The rear half of a tilting camera head, turned by fingertip. Datum: the middle of its tilt axis, x along the axis, camera level.

- The front half meets it in the plane of the axis: outside 23.4 x 12.6, inside 21.1 x 10.3.
- Seats for 5 mm journals run from x ±13 to ±14.5. Leads pass out along the axis through 2.8 mm sleeves.
- The camera module, 8.5 square, ends 2.4 behind the axis and must be kept from backing out.
- A spring finger, up to 6 wide, touches from behind, 37.5° above the horizontal. It presses with 0.7 to 1.4 N, and its nose has flanks at 50° to its centre line. The head must click at 15° up, level, and 30, 60 and 90° down.
- Fixed stops span x 4.5 to 10.5. They begin 7.0 from the axis for the upper limit and 7.4 for the lower, and both allow for a lug 1.6 thick.
- Users may push with 5 N, 10.2 from the axis, against a stop.

40,000 a year.

A half barrel of 6.3 mm radius keeps the finger's pressure the same at every angle. PC-ABS suits it, since it moulds accurately and glues to the front half.

Five V-notches, 0.35 mm deep, lie at the five angles. All are within 53° of the mould's pull, so they need no slide. Their flanks open at 55° a side, wider than the nose, so it reaches the root. The wall is 1.3 mm thick, which leaves 0.95 under a notch.

One lug serves both stops. It is 6 mm wide, 1.6 thick, and reaches 8.6 mm. The 5 N push gives 51 N mm, or 6.4 N at radius 8. With a lever of 1.7 mm and a modulus of 2.56 mm³, the root sees about 4 MPa.

Half trunnions with a 2.8 mm bore let the leads be laid in before closing, and collars take the side play. Corner pegs locate the front half, and two ribs stop 0.15 mm behind the module.

The model, in FreeCAD:

```python
"""Camera back."""

import math

import FreeCAD as App
import Part
from FreeCAD import Vector

DRAFT = 0.6
PLAY = 0.15  # a side, where a board or module slides into a moulding
NOTCH_HALF = 13
HEAD_HALF = 11.7
HEAD_R = 6.3
HEAD_WALL = 1.15
TRUNNION_D = 5
TRUNNION_BORE = 2.8
TRUNNION_END = 14.7
TILTS, DETENT_AT, DETENT_DEPTH = (-15, 0, 30, 60, 90), 37.5, 0.35  # degrees down; the finger's place above the rear
STOP_X, STOP_R, STOP_HALF = (4.5, 10.5), 8.6, 0.8
FINGER_W = 6
MODULE_Y = (-3, 2.4)


def tan(degrees):
    return math.tan(math.radians(degrees))


def polar(r, degrees):
    return r * math.cos(math.radians(degrees)), r * math.sin(math.radians(degrees))


def turned(points, degrees):
    c, s = polar(1, degrees)
    return [(x * c - y * s, x * s + y * c) for x, y in points]


def prism(points, direction):
    """Extrudes a closed outline."""
    return Part.Face(Part.makePolygon(points + points[:1])).extrude(direction)


def box(x0, x1, y0, y1, z0, z1):
    """A box between opposite corners, given in any order."""
    corner = Vector(min(x0, x1), min(y0, y1), min(z0, z1))
    return Part.makeBox(abs(x1 - x0), abs(y1 - y0), abs(z1 - z0), corner)


def segment(r, x0, x1, y=0):
    """The part of a cylinder along x that lies behind the level y."""
    z = math.sqrt(r * r - y * y)
    a, b = Vector(x0, y, -z), Vector(x0, y, z)
    arc = Part.Arc(a, Vector(x0, r, 0), b).toShape()
    chord = Part.LineSegment(b, a).toShape()
    return Part.Face(Part.Wire([arc, chord])).extrude(Vector(x1 - x0, 0, 0))


def drafted(half, depth):
    """A block from y = 0 to depth, its ends narrowing by the draft."""
    tip = half - depth * tan(DRAFT)
    z = HEAD_R + 1
    points = [Vector(-half, 0, -z), Vector(half, 0, -z), Vector(tip, depth, -z), Vector(-tip, depth, -z)]
    return prism(points, Vector(0, 0, 2 * z))


def trunnions():
    """Half of each trunnion, with its thrust collar."""
    halves = []
    for s in (1, -1):
        for d, x in ((TRUNNION_D + 2, NOTCH_HALF - 0.15), (TRUNNION_D, TRUNNION_END)):
            halves.append(segment(d / 2, s * (HEAD_HALF - 0.5), s * x))
    return halves


inner = HEAD_R - 1.3
room = segment(inner, -HEAD_HALF, HEAD_HALF).common(drafted(HEAD_HALF - HEAD_WALL, HEAD_R))

shell = segment(HEAD_R, -HEAD_HALF - 1, HEAD_HALF + 1).common(drafted(HEAD_HALF, HEAD_R + 1))
shell = shell.fuse(box(*STOP_X, inner, STOP_R, -STOP_HALF, STOP_HALF))
shell = shell.cut(room)
shell = shell.multiFuse(trunnions())
shell = shell.cut(Part.makeCylinder(TRUNNION_BORE / 2, 2 * TRUNNION_END, Vector(-TRUNNION_END, 0, 0), Vector(1, 0, 0)))

added = []
x, z = HEAD_HALF - HEAD_WALL - 0.1, HEAD_R - HEAD_WALL - 0.1
for sx in (1, -1):
    for sz in (1, -1):  # pegs that locate it in the front's corners
        peg = box(sx * (x - 1.4), sx * x, -1.2, 0, sz * (z - 1.4), sz * z)
        corner = Vector(sx * x, -0.6, sz * z)
        added.append(peg.makeFillet(0.5, [e for e in peg.Edges if (e.CenterOfMass - corner).Length < 0.01]))
        added.append(box(sx * (x - 1.4), sx * (x + 0.3), 0, 3.4, sz * (z - 1.4), sz * z))
for s in (1, -1):  # ribs behind the module
    added.append(segment(inner + 0.3, s * 3.2 - 0.65, s * 3.2 + 0.65, MODULE_Y[1] + PLAY))
shell = shell.multiFuse(added).removeSplitter()

for tilt in TILTS:  # one notch for each angle
    root = HEAD_R - DETENT_DEPTH
    points = turned([(root, 0), (root + 1, tan(55)), (root + 1, -tan(55))], DETENT_AT - tilt)
    shell = shell.cut(prism([Vector(-FINGER_W / 2 - 0.3, py, pz) for py, pz in points], Vector(FINGER_W + 0.6, 0, 0)))

result = shell.removeSplitter()
Part.show(result)
```
